- Closes the rear of a robot wrist joint over its electronics. Guests see it.
- Datum: joint axis z; z = 0 lies inside the housing, x points to the housing's side branch.
- Housing rim: 80 mm outside, 74 mm bore, sloped 12°, at z 39 on the axis and highest at +x. A gasket squeezed to 1.2 mm lies on it.
- Three M3 threaded pillars end at z 25, on radius 32.5, at 60, 180 and 300°. Screws are M3 × 8 with 5.5 mm heads.
- Parts and wires underneath reach z 49.
- One cap in each arm carries a 2.5 mm hose tie round its side at z 50.
- Loads: gasket squeeze, hose pull and sideways knocks. Splash water, IP54.
- 1,600 a year.

At 1,600 a year a mould pays, and PC-ABS is tough enough for knocks and takes paint. The mould parts on the slanted rim, so the parting line disappears at the gasket.

The wall is 2 mm. The roof stands at z 58 and its inside is at least at z 54, clear of the wires. The side stays close to 80 mm across past z 50, which gives the hose tie its seat.

The pillars end well below the rim, so three bosses reach down to them. Each has a 6.2 mm well for the screw head, a 2 mm floor under it and 1.2 mm of wall round it, 1.1 to 1.3 mm toward the bore. Well and boss taper alike, 0.6° a side, so that wall stays even. Above the rim the bosses run into the side, where a round well alone would leave about 4 mm of plastic between well and outside, twice the wall, which would sink and show through the paint. So each well runs on outward from 2 mm above the gasket, over a floor that slopes with it, as a slot 6 mm wide with a flat end at radius 37.6, which leaves 2.5 mm at most. The slot's mouth runs onto the roof's rounded edge, where that wall thins to a lip at z 57; the mould rounds the lip by 0.3 mm.

The bosses also fit the housing's bore. They take sideways knocks there, so that the gasket only has to seal. For that they must meet the bore before the screws meet the cap: in 3.4 mm holes the screws would have only 0.2 mm of play, and bosses with 0.2 to 0.35 mm would come too late. So all three bosses stand 0.1 mm from the bore at its rim, which lets the cap shift by 0.17 mm at most, and the screw holes are 3.6 mm, which gives the screws 0.3 mm. The 0.13 mm between the two is for pillars that stand a little out of place. The wells leave the screw heads 0.35 mm.

A cast bore is not true to 0.1 mm, so the housing's designer is asked to cast it with 0.5 mm of stock a side and to turn it to 74 mm from the rim down to z 24, past the bosses' ends. Nor does a new mould hit 0.1 mm at once: PC-ABS shrinks by 0.5 to 0.7 %, which leaves 0.07 mm a side open here. So the mould is first cut with the bosses 0.1 mm short of the bore's side, and they are brought to size after the first shots. The gasket's designer is asked to open its inside from 73.6 to 74.4 mm, seen along z, because the bosses pass it at 73.8 mm. The cap's wall presses on the gasket further out, so this costs no sealing width.

The part in FreeCAD (millimetres):

```python
"""Small cap."""

import math
import FreeCAD as App
import Part
from FreeCAD import Vector

LEAD = 0.5  # margin past the pillars' seat and the rim
WALL = 3
CAP_ANGLES = (60, 180, 300)
CAP_WALL = 2
CAP_ROUND = 4
CAP_DISH = 1.5
CAP_DISH_W = 3.5
CAP_WELL_D = 6.2
CAP_HOLE = 3.6  # so wide that the bosses meet a knock before the screws do
CAP_PILLAR, CAP_PLAY, WELL_DRAFT = 20, 0.1, 0.6  # the play is that of the bosses at the housing's rim
SLOT_W, SLOT_END, SLOT_DRAFT = 6, 37.5, 0.5  # above the gasket each well runs on outward; the mould rounds the slot's lip by 0.3
GASKET_T, GASKET_GAP = 1.5, 1.2

d, seam, slope, top, top_d, deck = 80, 39, 12, 58, 77, 5
room_r = d / 2 - WALL
pillar_r = room_r - 4.5
cap_seat = deck + CAP_PILLAR
seam_rise = d / 2 * math.tan(math.radians(slope))
seam_plane = App.Placement(Vector(0, 0, seam), App.Rotation(Vector(0, 1, 0), -slope))

Z = Vector(0, 0, 1)


def polar(r, angle):
    return r * math.cos(math.radians(angle)), r * math.sin(math.radians(angle))


def half_section(points, rounds=()):
    """A closed outline of (r, z) points.
    rounds: (index of a point, fillet radius)."""
    corners = [Vector(r, 0, z) for r, z in points]
    radii = dict(rounds)
    ends, arcs = [], []
    for i, p in enumerate(corners):
        if i not in radii:
            ends.append((p, p))
            continue
        radius = radii[i]
        u = (corners[i - 1] - p).normalize()
        v = (corners[(i + 1) % len(corners)] - p).normalize()
        half = u.getAngle(v) / 2
        reach = radius / math.tan(half)
        middle = p + (u + v).normalize() * (radius / math.sin(half) - radius)
        start, end = p + u * reach, p + v * reach
        ends.append((start, end))
        arcs.append((i, Part.Arc(start, middle, end).toShape()))
    arcs = dict(arcs)
    edges = []
    for i in range(len(corners)):
        if i in arcs:
            edges.append(arcs[i])
        edges.append(Part.makeLine(ends[i][1], ends[(i + 1) % len(corners)][0]))
    return Part.Face(Part.Wire(edges))


def slot(x0, x1, r, z):
    """A slot's outline around the centres x0 and x1."""
    a, b = Vector(x0, -r, z), Vector(x1, -r, z)
    c, e = Vector(x1, r, z), Vector(x0, r, z)
    return Part.Wire([
        Part.makeLine(a, b),
        Part.Arc(b, Vector(x1 + r, 0, z), c).toShape(),
        Part.makeLine(c, e),
        Part.Arc(e, Vector(x0 - r, 0, z), a).toShape()])


def rounded_rectangle(x0, x1, w, r, z):
    """A rectangle's outline from x0 to x1, with corners of radius r."""
    y = w / 2 - r
    centres = [(x1 - r, y), (x0 + r, y), (x0 + r, -y), (x1 - r, -y)]
    corners = [[Vector(cx, cy, z) + Vector(*polar(r, 90 * i + a), 0) for a in (0, 45, 90)]
               for i, (cx, cy) in enumerate(centres)]
    edges = []
    for corner, following in zip(corners, corners[1:] + corners[:1]):
        edges.append(Part.Arc(*corner).toShape())
        edges.append(Part.makeLine(corner[2], following[0]))
    return Part.Wire(edges)


def below_seam(gap):
    """All that lies lower than gap above the slanted seam."""
    box = Part.makeBox(2 * d, 2 * d, d, Vector(-d, -d, -d))
    box.Placement = seam_plane * App.Placement(Vector(0, 0, gap), App.Rotation())
    return box


def cap_body(wall=0):
    """A cap's outside, or with wall the room in it, before the seam is cut."""
    low, high = cap_seat - LEAD, seam + seam_rise + GASKET_T + LEAD
    r, dish_r, crown = d / 2 - wall, pillar_r - 4, top - wall
    section = half_section([(0, low), (r + 0.15, low), (r - 0.2, high), (top_d / 2 - wall, crown), (dish_r, crown),
                            (dish_r - CAP_DISH_W, crown - CAP_DISH), (0, crown - CAP_DISH)],
                           [(2, 20), (3, CAP_ROUND - wall), (4, CAP_ROUND - wall), (5, CAP_ROUND + wall)])
    return section.revolve(Vector(0, 0, 0), Z, 360)


def cap_room():
    low, height = cap_seat - 2 * LEAD, top - cap_seat
    r = (CAP_WELL_D + 1.2 * CAP_WALL) / 2
    flare = height * math.tan(math.radians(WELL_DRAFT))
    pillar = Part.makeLoft([slot(pillar_r, pillar_r + CAP_WELL_D, r, low),
                            slot(pillar_r, pillar_r + CAP_WELL_D, r + flare, low + height)], True, True)
    return cap_body(CAP_WALL).cut([pillar.rotated(Vector(0, 0, 0), Z, angle) for angle in CAP_ANGLES])


def cap_wells():
    floor, flare = cap_seat + CAP_WALL, (top - cap_seat) * math.tan(math.radians(WELL_DRAFT))
    height = top - floor + LEAD
    grow = height * math.tan(math.radians(SLOT_DRAFT))
    run = Part.makeLoft([rounded_rectangle(pillar_r, SLOT_END, SLOT_W, 0.5, floor),
                         rounded_rectangle(pillar_r - grow, SLOT_END + grow, SLOT_W + 2 * grow, 0.5 + grow, floor + height)],
                        True, True)
    under = below_seam(GASKET_GAP + CAP_WALL)  # the slots' floor slopes with the gasket
    wells = []
    for angle in CAP_ANGLES:
        x, y = polar(pillar_r, angle)
        hole = Part.makeCylinder(CAP_HOLE / 2, CAP_WALL, Vector(x, y, cap_seat))
        well = Part.makeCone(CAP_WELL_D / 2, CAP_WELL_D / 2 + flare, top + CAP_WALL - floor, Vector(x, y, floor))
        wells += [run.rotated(Vector(0, 0, 0), Z, angle).cut(under), hole, well]
    return wells[0].multiFuse(wells[1:]).removeSplitter()


room, wells, foot, high = cap_room(), cap_wells(), room_r - CAP_PLAY, seam + seam_rise + GASKET_T
draft = math.tan(math.radians(WELL_DRAFT))
foot_x = -foot * math.tan(math.radians(slope)) * draft  # so far off the axis, the drafted bosses all have the same play at the slanted rim

part = cap_body().cut(below_seam(GASKET_GAP))
part = part.fuse(Part.makeCone(foot - (seam - cap_seat) * draft, foot + (high - seam) * draft, high - cap_seat,
                               Vector(foot_x, 0, cap_seat))).removeSplitter()
part = part.cut(room).cut(wells)

result = part.removeSplitter()
Part.show(result)
```
